- The horizontal part of a swinging arm that holds a control console beside a stone saw.
- Datum: the arm's vertical pivot axis.
- Starts at the hub's flat side, 30 mm from the axis, and ends at an elbow at 690. The elbow leads up to the console.
- Load: 400 N at 720 mm, arm and console together. The screen should not visibly dip.
- Two cables, 9 and 7 mm, enter from behind at 170 mm from the axis and run inside to the elbow. Slack for the swing hangs behind the arm.
- Splash water; hands touch it.
- 120 a year, one per saw.

A closed section hides the cables and resists both bending and the twist from a turned console. I saw 660 mm of 60 x 60 x 4 hollow section in S235. Square ends butt against hub and elbow for welding.

At the hub the stress is 400 x 690 / 14,900 = 19 MPa. The end dips by F·L³/3EI = 400 x 720³ / (3 x 210,000 x 448,000) = 0.5 mm, which nobody will see.

The larger opening is a 25 mm hole for the two cables, drilled in the rear wall 140 mm from the hub end. It sits at mid-height, where bending stress is lowest, so it costs almost no strength. Facing the machine, it also lets the slack hang out of the operator's way.

A bare edge would chafe the cables each time the arm swings. So the hole is deburred and, after painting, lined with a rubber grommet for a 25 mm hole in a 4 mm wall. Its bore is at least 17 mm, as the two cables take 9 + 7 = 16 mm side by side. Hub and elbow close the tube's ends, and without a drain, splash that gets in would stand over 13 mm deep. It leaves by an 8 mm hole in the underside, 20 mm from the elbow end, where the stress is only 400 x 50 / 14,900 = 1.3 MPa. The cables lie on the tube's floor and can cross this hole, so it is deburred inside as well, through the open end before welding.

The model, in build123d:

```python
"""Arm tube, drawn about its middle: the arm's pivot axis lies at x = -360, and y points to the rear."""

from collections import namedtuple
from build123d import *

Tube = namedtuple("Tube", "w h wall")
TUBE_CORNER = 1.5  # outside corner radius of hollow sections, in walls
ARM = Tube(60, 60, 4)
ARM_REACH = 720
ARM_HOLE = 25  # lined with a rubber grommet after painting
ARM_DRAIN = 8
BACK, DOWN = Rot(-90, 0, 0), Rot(180, 0, 0)


def hollow_bar(tube, length):
    """A cold-formed hollow section along x, about its middle."""
    with BuildSketch(Plane.YZ) as section:
        RectangleRounded(tube.w, tube.h, TUBE_CORNER * tube.wall)
        RectangleRounded(tube.w - 2 * tube.wall, tube.h - 2 * tube.wall, (TUBE_CORNER - 1) * tube.wall, mode=Mode.SUBTRACT)
    extrude(section.sketch, amount=length / 2, both=True)


def bore(diameter, depth, *places):
    """Flat-bottomed holes that sink from the places."""
    with Locations(*places):
        Cylinder(diameter / 2, depth, align=(Align.CENTER, Align.CENTER, Align.MAX), mode=Mode.SUBTRACT)


ARM_INLET = Pos(170 - ARM_REACH / 2, ARM.w / 2) * BACK
ARM_OUTLET = Pos((ARM_REACH - ARM.w) / 2 - 20, 0, -ARM.h / 2) * DOWN  # lets splash out, 20 from the elbow end

with BuildPart() as tube:
    hollow_bar(ARM, ARM_REACH - ARM.w)
    bore(ARM_HOLE, ARM.wall, ARM_INLET)
    bore(ARM_DRAIN, ARM.wall, ARM_OUTLET)

result = tube.part
```
